This housing holds the reduction gear of a robot joint; there are two per robot, 2,000 a year. z runs along the axis from the arm's seat.

It bolts to a steel ring: bore Ø133 down to z = 29, face at z = 34, eight M6 on Ø152 from 22.5°, room Ø164.8. At the second joint that face belongs to the aluminium second arm, and the screws pass through 10.5 mm of it into the ring. Inside, a Ø114 crank turns up to z = 90. A steel bearing sleeve, Ø91.07 with a Ø114 flange, lands at z = 95 with four M4 on Ø103 from 45°; it must stay tight to 95 °C. The gear's fixed ring, Ø109.98, seats at z = 149 with sixteen M5 on Ø100 from 11.25°. The Ø134 motor plate closes grease-tight at z = 159 with six M4 on Ø126 from 30°. A Ø28 cable guard leaves toward −x, rising outward; about 65 mm from the axis it takes up z = 51 to 91. It swings sideways as the joint turns. Peak torque is 395 N m.

The shape is a tube with one big side opening, and at 2,000 a year a permanent mould with a sand core pays. I choose A356 and turn every seat from both ends. A square root between the flange and the Ø134 wall is where a casting tears and cracks start, so I give it a 3 mm radius; that ends 1 mm short of the M6 heads.

The crank's room is Ø118, 2 mm clear all round, inside an 8 mm wall. The cable port cuts away everything beyond x = −32, about a third of that wall, with 18 mm corners. Its far edge slopes outward the way the cables leave.

In a bore of Ø91.00 the sleeve would have 0.07 mm of shrink. Aluminium outgrows steel by about 10⁻⁵ per kelvin, which uses that up 77 K above 20 °C. At 95 °C only 0.002 mm of the shrink would be left, and the turned surfaces lose about 0.008 mm as their roughness is pressed flat, so the sleeve could come loose near 88 °C. I therefore turn the bore smaller, to Ø91 −0.02/−0.04 mm, and ask the sleeve's designer for Ø91.07 as its lower limit. The least shrink is then 0.09 mm, which holds to about 110 °C. Round the bore a waist of Ø112 leaves 10.5 mm of wall instead of a thick lump.

Peak torque puts 395 / 0.076 / 8 = 650 N on each flange screw. The motor end has a groove 1.5 mm deep for a 2 mm O-ring.

CAD program (FreeCAD, mm):

```python
"""Gear housing."""

import math
import FreeCAD as App
import Part
from FreeCAD import Vector

MAIN_Z = 6
MAIN_W = 16
OUTER_LAND_R = 59
OUTER_NUT_T = 6.5
SPIGOT_R = 66.5
ROOM_Z = 95
SPLINE_Z = 149
SPLINE_R = 55
CHAMBER_R = 45.5
SLEEVE_BORE_R = CHAMBER_R - 0.015  # turned to 91 -0.02/-0.04 across, so that the steel sleeve stays tight to 95 C
FLANGE_Z, FLANGE_T, FLANGE_R = 34, 8, 82
FLANGE_ROOT = 3  # casting radius between flange and wall; it ends 1 mm short of the screws' heads
HOUSING_R, WAIST_R, WAIST_Z, HOUSING_END = 67, 56, (96, 145), 159
PORT_X, PORT_Z, PORT_CORNER = -32, (45, 97), 18  # the cable port opens a third of the housing's wall, so that the cable unit can swing aside
GROOVE_W, GROOVE_DEEP = 2.8, 1.5  # for O-rings of 2 mm cord
HOUSING_ORING = 113
PITCH = {3: 0.5, 4: 0.7, 5: 0.8, 6: 1, 8: 1.25, 10: 1.5}
CLEAR = {3: 3.4, 4: 4.5, 5: 5.5, 6: 6.6, 8: 9, 10: 11}
UP, DOWN = Vector(0, 0, 1), Vector(0, 0, -1)
MAIN_END = MAIN_Z + MAIN_W
THREAD_END = MAIN_END + OUTER_NUT_T + 0.5
SPIGOT_Z = THREAD_END + 0.5


def tapped(places, size, depth, direction):
    """Blind tapped holes: the thread, and the drilled hole that runs on below it."""
    pilot = round(size - PITCH[size] + 0.02, 1)
    steps = [(size, depth), (pilot, depth + 1.6 * PITCH[size])]
    return [Part.makeCylinder(d / 2, deep, p, direction) for d, deep in steps for p in places]


def clearance(places, size, depth, direction):
    return [Part.makeCylinder(CLEAR[size] / 2, depth, p, direction) for p in places]


def circle(pcd, count, z=0, start=0):
    angles = [math.radians(start + 360 * k / count) for k in range(count)]
    return [Vector(pcd / 2 * math.cos(a), pcd / 2 * math.sin(a), z) for a in angles]


def chamfered(profile):
    """The corners (r, z) of a turned profile; a third number breaks that corner."""
    points = []
    for before, point, after in zip([profile[-1], *profile], profile, [*profile[1:], profile[0]]):
        if len(point) == 2:
            points.append(point)
            continue
        for other in (before, after):
            share = point[2] / math.dist(point[:2], other[:2])
            points.append(tuple(a + (b - a) * share for a, b in zip(point[:2], other[:2])))
    return points


def turned(profile):
    points = [Vector(r, 0, z) for r, z in chamfered(profile)]
    section = Part.Face(Part.makePolygon([*points, points[0]]))
    return section.revolve(Vector(0, 0, 0), Vector(0, 0, 1), 360)


SLEEVE_BOLTS = circle(103, 4, ROOM_Z, start=45)
SPLINE_BOLTS = circle(100, 16, SPLINE_Z, start=11.25)
FLANGE_BOLTS, PLATE_BOLTS = circle(152, 8, FLANGE_Z, start=22.5), circle(126, 6, HOUSING_END, start=30)
HOUSING_PROFILE = [(OUTER_LAND_R, SPIGOT_Z, 0.5), (SPIGOT_R - 0.015, SPIGOT_Z, 0.5), (SPIGOT_R - 0.015, FLANGE_Z), (FLANGE_R, FLANGE_Z, 0.5), (FLANGE_R, FLANGE_Z + FLANGE_T, 0.5), (HOUSING_R, FLANGE_Z + FLANGE_T),
                   (HOUSING_R, WAIST_Z[0]), (WAIST_R, WAIST_Z[0] + HOUSING_R - WAIST_R), (WAIST_R, WAIST_Z[1] - HOUSING_R + WAIST_R), (HOUSING_R, WAIST_Z[1]), (HOUSING_R, HOUSING_END, 0.5),
                   (SPLINE_R, HOUSING_END, 0.5), (SPLINE_R, SPLINE_Z), (SLEEVE_BORE_R, SPLINE_Z, 0.5), (SLEEVE_BORE_R, ROOM_Z, 0.5), (OUTER_LAND_R, ROOM_Z)]
HOUSING_HOLES = {"arm": clearance(FLANGE_BOLTS, 6, FLANGE_T, UP), "room": tapped(SLEEVE_BOLTS, 4, 9.3, UP),
                 "gear": tapped(SPLINE_BOLTS, 5, 10.5, DOWN) + tapped(PLATE_BOLTS, 4, 9.2, DOWN)}


def oring_groove(bore, z):
    inner = bore / 2 - 0.4
    outer = inner + GROOVE_W
    return turned([(inner, z - GROOVE_DEEP), (outer, z - GROOVE_DEEP), (outer, z), (inner, z)])


def cable_port(reach):
    """A notch across the housing's back; its far edge slopes with the cable unit."""
    low, high = PORT_Z
    half = HOUSING_R - 2
    port = Part.makeBox(reach + PORT_X, 2 * half, high - low, Vector(-reach, -half, low))
    port = port.makeFillet(PORT_CORNER, [e for e in port.Edges if e.BoundBox.YLength > half])
    return port.cut(Part.makeCone(HOUSING_R - 12, HOUSING_R - 1, 11, Vector(0, 0, high - 10)))


housing = turned(HOUSING_PROFILE)
root = [e for e in housing.Edges if isinstance(e.Curve, Part.Circle)
        and abs(e.CenterOfMass.z - FLANGE_Z - FLANGE_T) < 0.01 and e.Curve.Radius < HOUSING_R + 1]
housing = housing.makeFillet(FLANGE_ROOT, root)
housing = housing.cut(cable_port(FLANGE_R + PORT_CORNER))
housing = housing.cut(oring_groove(HOUSING_ORING, HOUSING_END))
for holes in HOUSING_HOLES.values():
    for hole in holes:
        housing = housing.cut(hole)

result = housing.removeSplitter()
Part.show(result)
```
